- Two of these guide a flat slide, 203.94 wide and 20 thick, that wraps wire round a mandrel. 24 a year.
- Datum: middle of the rail's seat along the bed's side edge, on top; x along the stroke, y inward.
- The slide's wall belongs at y = 38, with 0.06 play over the full width. The slide must not lift by more than 0.1.
- Bed: 20 thick, M12 threads at x = -80, 0, 80 and 12 mm dowels at x = ±40, all at y = 20.
- The slide is pushed with up to 18.7 kN, about 10 mm above the wire's resistance, which tips its tail up.
- A cutter's guide stands 1.3 mm outside the bed's edge, and the near side of the fed wire is 120 mm ahead of the datum.
- Grease and scale about; the rail comes off for service by hand.

The tipping moment is 18.7 kN x 10 mm, about 0.19 kN·m, so the rail needs a lip as well as a wall. The lip reaches 12 mm over the slide and is 15 mm thick. Its underside is 20.05 mm above the bed, which leaves the slide 0.05 to lift.

The bar is 200 x 50 x 35 mm. Its outer face is flush with the bed's edge, clear of the cutter's guide, and its front end stops 20 mm short of the wire.

Scale would score a soft way, so it is O1, milled, hardened and ground. An R1 relief in the corner under the lip lets the wheel finish wall and lip.

Three M12 screws, sunk 13 mm, hold it down and two dowels fix its place. The dowel holes are 0.04 mm over size, so the rail lifts off by hand and returns to the same line.

The part in FreeCAD (millimetres):

```python
"""Main rail."""

import FreeCAD as App
import Part
from FreeCAD import Vector

CLEARANCE = {6: 6.6, 8: 9, 10: 11, 12: 13.5}  # ISO 273 medium
COUNTERBORE = {8: (15, 9), 10: (18, 11), 12: (20, 13)}  # diameter, depth
DOWEL_SLIP = 0.04  # in the upper piece, which so goes on and comes off by hand
ROOT_R = 0.5  # in the grooves and counterbores of hardened pieces
SLIDE_T = 20
LIP_PLAY = 0.05  # under the lips
RAIL_W = 50
RAIL_H = 35
RAIL_CHAMFER = 2
RAIL_HOLE_EDGE = 20  # from the outer face and from the ends
MAIN_RAIL_L = 200
MAIN_LIP = 12
RELIEF_R = 1  # grinding relief under the lip
RAIL_SCREW = 12
RAIL_DOWEL = 12


def rail_screws(length):
    return [(k * (length / 2 - RAIL_HOLE_EDGE), RAIL_HOLE_EDGE) for k in (-1, 0, 1)]


def rail_dowels(length):
    return [(k * (length / 2 - RAIL_HOLE_EDGE) / 2, RAIL_HOLE_EDGE) for k in (-1, 1)]


def counterbore(d):
    """Sizes of the hole for a sunk socket screw."""
    return CLEARANCE[d] / 2, COUNTERBORE[d][0] / 2, COUNTERBORE[d][1]


def rounded_hole(radius, depth):
    hole = Part.makeCylinder(radius, depth, Vector(0, 0, -depth))
    root = [e for e in hole.Edges if abs(e.CenterOfMass.z + depth) < 1e-6]
    return hole.makeFillet(ROOT_R, root)


def rounded_counterbore(radius, head_radius, depth, through):
    shank = Part.makeCylinder(radius, through, Vector(0, 0, -through))
    return rounded_hole(head_radius, depth).fuse(shank).removeSplitter()


def chamfered_block(length, width, height, z):
    """Block with its upright edges chamfered."""
    block = Part.makeBox(length, width, height, Vector(-length / 2, 0, z))
    upright = [e for e in block.Edges if abs(e.CenterOfMass.z - (z + height / 2)) < 1e-6]
    return block.makeChamfer(RAIL_CHAMFER, upright)


length = MAIN_RAIL_L
lip = MAIN_LIP
screws = rail_screws(MAIN_RAIL_L)
dowels = rail_dowels(MAIN_RAIL_L)

wall, way = RAIL_W - lip, SLIDE_T + LIP_PLAY
bar = chamfered_block(length, wall, way, 0)
bar = bar.fuse(chamfered_block(length, RAIL_W, RAIL_H - way, way)).removeSplitter()
bar = bar.cut(Part.makeCylinder(RELIEF_R, length, Vector(-length / 2, wall, way), Vector(1, 0, 0)))

screw_hole = rounded_counterbore(*counterbore(RAIL_SCREW), RAIL_H)
for x, y in screws:
    bar = bar.cut(screw_hole.translated(Vector(x, y, RAIL_H)))
for x, y in dowels:
    bar = bar.cut(Part.makeCylinder((RAIL_DOWEL + DOWEL_SLIP) / 2, RAIL_H, Vector(x, y, 0)))

result = bar.removeSplitter()
Part.show(result)
```
